A hinged pipe clamp needs a piece that ties its two jaws together at the hinge while each jaw turns about 180 degrees on its own pin. The pins are 3 mm across, parallel and 14.6 mm apart, and the piece lies in a slot 2.8 mm wide in each jaw, whose end wall stands 5.0 mm from the pin's axis; it should guide the jaws sideways without binding. It carries 1,990 N in tension, in room air with bake-outs at 150 C, and 100,000 are needed a year.

Pure tension between two pins calls for a flat strip with two holes, and at this volume it is stamped. C45, hardened to 35 HRC and nickel-plated, resists wear at the pins.

The thickness is 2.66 mm. That leaves 0.14 mm in the slot before plating, enough to turn freely yet still guide the jaws. Holes of 3.15 mm give 0.15 mm of play on the pins. They are wider than the strip is thick, so they can be pierced, and the 2.9 mm web round them is also more than one thickness.

The width of 9 mm, with full-round ends, leaves 0.5 mm between each end and the slot's end wall, so the link can turn until its straight side meets that wall. Across a hole the stress is 1,990 / ((9 − 3.15) × 2.66) = 128 MPa, low for this steel.

The model, in CadQuery:

```python
"""Link."""

import cadquery as cq

SPLIT_Z = 1.7  # half the gap between the halves when they sit on flanges
EAR_R = 5.6
PIN_Z = SPLIT_Z + EAR_R
LINK_T = 2.66
LINK_W = 9
LINK_HOLE = 3.15
LINK_PITCH = 2 * PIN_Z

link = (
    cq.Workplane("XY")
    .slot2D(LINK_PITCH + LINK_W, LINK_W, 90)
    .pushPoints([(0, -PIN_Z), (0, PIN_Z)])
    .circle(LINK_HOLE / 2)
    .extrude(LINK_T)
)

result = link
```
